This plate closes the top of a welding robot's stand, a steel tube of 260 mm outside diameter and 6 mm wall, and is the face that the robot's 300 mm square foot stands on. Measured from the tube's axis, the foot has four M16 screws on a 260 mm square, 40 mm long with 21 mm taken up by foot and washer, and two 12 mm dowels, 24 long and standing 10 proud, at (-100, 132) and (100, -132). The robot can tip the foot with 3,200 N m in any direction when it runs into an end stop, a refitted robot must return to its old place, the stand is painted and works indoors among spatter, and 3,000 plates are needed a year.

Toward a corner, the tipping moment pulls 3,200 / 0.368 = 8.7 kN on a single screw. It stands 184 mm from the axis, 54 mm outside the tube, so the corner works as a short cantilever. Over a width of about 100 mm, a 19 mm plate sees 8,700 × 54 / (100 × 19² / 6) = 78 MPa. That thickness also uses all 19 mm of screw that the foot leaves.

S235 welds well to the tube. The outline, 324 mm square with 14 mm corners, is cut by laser from 20 mm plate and leaves 32 mm from screw centre to edge. Welding pulls the plate out of flat, so the top is faced afterwards, and the dowel holes are bored then too, 0.02 mm under size to hold the dowels. For this the stand is clamped by its floor plate, so that the whole top is free for the cutter. Four 6.6 mm holes on a 180 mm circle vent the tube.

The part in CadQuery (millimetres):

```python
"""Top plate."""

import math
import cadquery as cq


def polar(radius, angle):
    return radius * math.cos(math.radians(angle)), radius * math.sin(math.radians(angle))


def circle_of(diameter, count, start=0):
    return [polar(diameter / 2, start + 360 * k / count) for k in range(count)]


def corners_of(length, width):
    return [(a * length / 2, b * width / 2) for a in (-1, 1) for b in (-1, 1)]


PRESS = 0.02
CLEARANCE = {3: 3.4, 4: 4.5, 5: 5.5, 6: 6.6, 8: 9, 10: 11, 16: 18}
TOP_PLATE = (324, 324, 19)
TOP_VENTS = circle_of(180, 4)  # they vent the tube
FOOT_BOLTS = corners_of(260, 260)
FOOT_DOWELS = [(-100, 132), (100, -132)]
FOOT_DOWEL = (12, 24)

plate = (
    cq.Workplane("XY")
    .box(*TOP_PLATE, centered=(True, True, False))
    .edges("|Z")
    .fillet(14)
)
holes = (
    cq.Workplane("XY")
    .pushPoints(FOOT_BOLTS)
    .circle(16 / 2)
    .pushPoints(FOOT_DOWELS)
    .circle((FOOT_DOWEL[0] - PRESS) / 2)
    .pushPoints(TOP_VENTS)
    .circle(CLEARANCE[6] / 2)
    .extrude(TOP_PLATE[2])
)

result = plate.cut(holes)
```
